- We need 200 a year of a mount that hangs an optical readhead under a moving table, beside a scale read in 50 nm steps.
- Datum: the middle of the readhead's top face; x toward the carriage's rear, y toward the scale, z up.
- Readhead: 22 × 11 × 11 mm, 8 g, with two 2.9 mm through holes at x ±7, screwed from below. Its cable leaves forward, below z 0.
- Table: flat underside at z 11. Two crosswise slots at x −22.5 and −2 take M2.5 screws from above and let them shift ±0.7 mm in y.
- Scale: face at y 6.5, top edge at z 2. Nothing may touch it at any setting.
- The table's front end is at x −27.5. On the motor side a circuit board stands at y −15.9, with its plug and wires in between.
- The hardest stop, of an empty carriage on an absorber set for full load, decelerates it at up to 520 N / 4 kg = 130 m/s².
- Clean room, 20 ± 2 °C.

Any flexing here reads as a position error, so I use a solid block and no thin arms. The load itself is tiny: head and block weigh about 22 g, and 0.022 kg × 130 m/s² = 2.9 N.

- **11 mm high,** which fills the space between table and readhead.
- **11 mm wide, like the readhead.** It stands 1 mm from the scale's face. With the slots pushed fully over, 0.3 mm remains. The readhead is screwed on with its sides flush with the block's, as the play in its holes would let its corner out by another 0.2 + 4 × 0.4 / 14 = 0.31 mm.
- **Rear thread at x 14, behind the readhead.** The two table screws shift independently, so the block can be set askew. With the rear thread at x −2 and the block ending at x 11, the rear screw fully toward the scale and the front one fully away, the rear corner would swing out 0.7 + 13 × 1.4 / 20.5 = 1.6 mm, which is 0.6 mm too far. I therefore ask the table's designer to move the rear slot 16 mm back, from x −2 to x 14, and the block is drawn to suit. Its corners swing out 0.7 + 4 × 1.4 / 36.5 = 0.85 mm at most and clear the scale by 0.15 mm.
- **44.5 mm long.** It covers both slots, reaches 4 mm past each table screw and ends 7 mm behind the readhead's rear.
- **Staggered blind threads.** Two M2.5 threads enter from above and two from below, each with 6 mm of thread in a 7.35 mm hole. Facing holes would run into each other within 11 mm, so the nearest pair is set 7 mm apart along the block.
- **6061-T6 from flat bar,** milled, tapped from both sides, tumbled and anodised. Six flat faces and four threads need nothing more.

The model, in build123d:

```python
"""Readhead bracket.

x counts from the carriage's middle, 65 mm behind the brief's datum; z from the table's underside, 11 mm above it.
"""

import itertools
from build123d import *

UP = (0, 0, 1)
DOWN = (0, 0, -1)
HANGING = (Align.CENTER, Align.CENTER, Align.MAX)


class Thread:
    """An ISO thread with its ISO 4762 head and the holes that take it."""
    def __init__(self, d, pitch, clearance, counterbore, head, key):
        self.d, self.pitch, self.clearance = d, pitch, clearance
        self.counterbore, self.head, self.key = counterbore, head, key


M2_5 = Thread(2.5, 0.45, 2.9, 5.2, 4.5, 2)
SLOT_X = (-87.5, -51)  # so far apart that the block, set askew, still clears the scale
HEAD_X = -65
HEAD_W = 11
HEAD_PITCH = 14
BRACKET_X = (-91.5, -47)
BRACKET_H = 11


class Holes:
    """Like holes in one face; the mouth is widened if they are sunk, tapped or reamed."""
    def __init__(self, name, face, mouths, d, depth, kind="plain", mouth_d=0, mouth_depth=0, through=False):
        self.name, self.face, self.mouths = name, face, mouths
        self.d, self.depth, self.kind = d, depth, kind
        self.mouth_d, self.mouth_depth, self.through = mouth_d, mouth_depth, through


def row(count, pitch, middle=0):
    return [middle + (i - (count - 1) / 2) * pitch for i in range(count)]


def grid(*axes):
    return list(itertools.product(*[a if isinstance(a, (list, tuple)) else [a] for a in axes]))


def tapped(name, face, mouths, thread, length, depth=None):
    return Holes(name, face, mouths, round(thread.d - thread.pitch, 2), depth or length + 3 * thread.pitch, "tapped", thread.d, length)


def named(*features):
    return {feature.name: feature for feature in features}


BRACKET_HOLES = named(
    tapped("table", UP, grid(SLOT_X, 0, 0), M2_5, 6),
    tapped("readhead", DOWN, grid(row(2, HEAD_PITCH, HEAD_X), 0, -BRACKET_H), M2_5, 6))


def drill(*patterns):
    """Cuts hole patterns in the part that is being built."""
    for holes in patterns:
        with Locations(*[Plane(mouth, z_dir=holes.face) for mouth in holes.mouths]):
            Cylinder(holes.d / 2, holes.depth, align=HANGING, mode=Mode.SUBTRACT)
            if holes.mouth_d:
                Cylinder(holes.mouth_d / 2, holes.mouth_depth, align=HANGING, mode=Mode.SUBTRACT)


with BuildPart() as bracket:
    with Locations((sum(BRACKET_X) / 2, 0)):
        Box(BRACKET_X[1] - BRACKET_X[0], HEAD_W, BRACKET_H, align=HANGING)
    drill(*BRACKET_HOLES.values())

result = bracket.part
```
